Job: the sides and top of the housing round a kiosk's order screen. The housing leans back 17° on a level shelf.

Datum: the front face's lower edge, measured up the leaning face and back from it.
- The front plate is 420 mm wide, 308 mm high and 2 mm thick, with 20 mm radii on its top corners. It is welded to the hood's front edge.
- The shelf's top is level and lies 52 mm vertically above the datum edge. The shelf is 420 mm wide, like the front plate, and its two side edges are bent down with outside radii of 4.5 mm.
- The touchscreen is 380 × 226 mm, centred 171 mm up, and reaches 56 mm back. It weighs 2.6 kg and hangs on a rear sheet that is welded inside the hood and screwed to the shelf.

A customer may push the top of the screen back with 100 N. The hood is in public view, indoors, and is wiped daily. We build 120 a year.

One strip bent into an inverted U gives both sides and the top without a corner weld. I use 2 mm DC01, laser-cut, with outside radii of 20 mm to follow the front plate. The hood is 56 mm deep, from the back of the front plate to 58 mm behind the face, so the screen's body stays inside it. Beside the screen 18 mm stays free, and 22 mm above it.

The legs have to meet a level shelf although the housing leans. Their lower ends are therefore cut at 17°: about 55 mm up the face at the front and 72 mm at the back. They then run parallel to the shelf, but don't touch it: they stand over its rounded side edges, which leaves a slot 0.8 mm high at each leg's inner face and 4.5 mm at its outer face. The rear sheet's foot carries the housing. Once that foot is screwed down, a bead of black silicone, about 59 mm long, fills the slot under each leg and is smoothed flush with the side, so that neither daylight nor water from wiping gets through. I use a neutral-curing silicone, because the acid-curing kind attacks steel. Whoever takes the housing off the shelf has to cut both beads and lay new ones.

A 100 N push at the top, square to the face, acts about 253 mm up the face from the shelf. The two sides, each 56 mm deep, resist it edgewise: 25,300 / (2 × 2 × 56² / 6) = 12 MPa. That is far below the steel's yield; the rear sheet's foot, which passes the push to the shelf, is the weaker piece.

The model, in CadQuery:

```python
"""Screen hood."""

import math
import cadquery as cq

SKIN = 2
SCREEN_W, SCREEN_H, SCREEN_T, SCREEN_R, SCREEN_LEAN = 420, 308, 58, 20, 17
SHELF_H = 52

LEAN = math.radians(SCREEN_LEAN)


def on_shelf(z):
    """How far up the leaning face the shelf's top lies, at z from that face."""
    return (SHELF_H - z * math.sin(LEAN)) / math.cos(LEAN)


def arch(width, height, r):
    """A block standing on y = 0, with its two upper corners rounded."""
    return (
        cq.Workplane("XY", origin=(0, 0, -SCREEN_T))
        .box(width, height, SCREEN_T - SKIN, centered=(True, False, False))
        .edges("|Z and >Y")
        .fillet(r)
    )


x = SCREEN_W / 2
hood = arch(SCREEN_W, SCREEN_H, SCREEN_R).cut(
    arch(SCREEN_W - 2 * SKIN, SCREEN_H - SKIN, SCREEN_R - SKIN)
)

# at assembly, silicone fills the slots between the legs and the shelf's rounded edges
shelf = (
    cq.Workplane("YZ")
    .polyline([(-1, 0), (on_shelf(0), 0), (on_shelf(-SCREEN_T), -SCREEN_T), (-1, -SCREEN_T)])
    .close()
    .extrude(x, both=True)
)

result = hood.cut(shelf)
```
